Charging current of 0.55 A at 5 V enters a toy through this part, from a sprung pin in a cradle. It sits in a plastic hole 3.1 mm across that runs up 3.8 mm from the belly's outer face, inside a boss 5.3 mm across. A leg of the cover above, 1.1 mm thick, comes down to 4.6 mm over the belly and starts 0.3 mm to one side of the hole's axis; the other side is free for a soldered lead. The belly slides over carpet and is touched by hands, and 200,000 pieces a year are needed.

A headed rivet does the whole job: it drops in from inside and cannot fall out through the belly.

Brass C260 heads cold without cracking, solders well and conducts far more than 0.55 A at this size. The shank is 3 mm across and 3.8 mm long, so its tip is flush: it cannot snag, yet the cradle's pin reaches it. A 0.25 mm chamfer leads it into the hole.

The head is 4.4 mm across and 0.8 mm thick. It rests on the boss, stays inside the boss's outline, and fills the height up to the cover's leg, so the cradle's pin cannot push it up. The leg covers only part of the head, which leaves room for the lead. The lead is soldered on before the rivet goes in, so the iron never comes near the plastic.

Gold over nickel keeps the tip from tarnishing under fingers.

The part in CadQuery (millimetres):

```python
"""Contact. A rivet whose tip lies flush in the belly. Its lead is soldered to the head before it is dropped in from inside.
z = 0 is the head's underside, 3.8 above the belly's outer face; +z points up into the toy."""

import cadquery as cq

CONTACT_D = 3
CONTACT_HEAD = (4.4, 0.8)
CONTACT_L = 3.8

head_d, head_h = CONTACT_HEAD

result = (
    cq.Workplane("XY")
    .circle(head_d / 2)
    .extrude(head_h)
    .union(cq.Workplane("XY").circle(CONTACT_D / 2).extrude(-CONTACT_L))
    .faces("<Z")
    .edges()
    .chamfer(0.25)
    .faces(">Z")
    .edges()
    .fillet(0.25)
)
```
